- A fixed stop that ends the swing of a robot arm about its vertical axis, in either direction.
- It stands upright in a cast-iron boss, 141 mm from the axis. The boss offers 84 mm of depth below its seat face, the datum. An M8 set screw in the boss's side, 32 mm below the seat, holds the pin.
- A steel tooth on the turning part strikes it from the side, from 36.5 mm above the seat upward. The body over that tooth passes at 52.5 mm.
- A rubber ring for light touches goes on top: bore 17.6, outside 26, height 12. The tooth must meet it first.
- The drive's peak torque, 1,714 N m, must leave no lasting bend.
- A run into the stop at full speed brings 810 J. The pin may be spent then, but boss and tooth may not.
- Coolant splashes. 3,000 a year, plus spares.

The pin has to be strong enough for the drive and weak enough to save its neighbours, so it is turned from normalised S355 and left soft.

Once the rubber gives, the tooth bears on the shank's top edge, 39 mm above the seat. Peak torque gives 1,714 / 0.141 = 12.2 kN there, or about 310 MPa in a 25 mm pin, below yield at 345.

The height of that edge matters. On a pin 2 mm shorter, tooth and shank would overlap by only 0.5 mm. Even across the pin's full width that is 12.5 mm², or about 970 MPa, roughly twice S355's tensile strength. The edge would be crushed and the tooth would dig in toward the head, where a load 43 mm up would bring the pin to about 340 MPa, hardly below yield. Here they overlap by 2.5 mm. The edge may still dent: at about 500 MPa the tooth beds into a flat 12,200 / (2.5 x 500) = 10 mm wide, which is 1 mm deep. The head lies 3.5 mm in, so the shank keeps the load.

At full speed it folds at the seat. Bending by 40° (0.70 rad) takes up 810 J at a mean moment of 1,160 N m. That means about 445 MPa in the fully yielded section, between S355's yield and its tensile strength. This is still to be tested.

The shank is 70 mm deep in the boss. The pin stands out 51 mm, 1.5 below the body that passes over it. An 18 mm head, 12 mm high, grips the rubber ring, whose outside stands 0.5 mm proud of the shank.

The model, in CadQuery:

```python
"""J1 stop pin."""

import cadquery as cq

LEAD_IN = 0.8
SLIP = 0.04  # a spigot under its H7 bore

# its length in the socket and out of it
D = 25
SUNK = 70
STANDS = 51
PIN_HEAD = 18
BUFFER_H = 12

# half of the pin's section: (radius, z)
profile = [
    (0, -SUNK),
    (D / 2 - 1, -SUNK),
    ((D - SLIP) / 2, 1 - SUNK),
    ((D - SLIP) / 2, STANDS - BUFFER_H),
    (PIN_HEAD / 2, STANDS - BUFFER_H),
    (PIN_HEAD / 2, STANDS - LEAD_IN),
    (PIN_HEAD / 2 - LEAD_IN, STANDS),
    (0, STANDS),
]

result = cq.Workplane("XZ").polyline(profile).close().revolve(360, (0, 0), (0, 1))
```
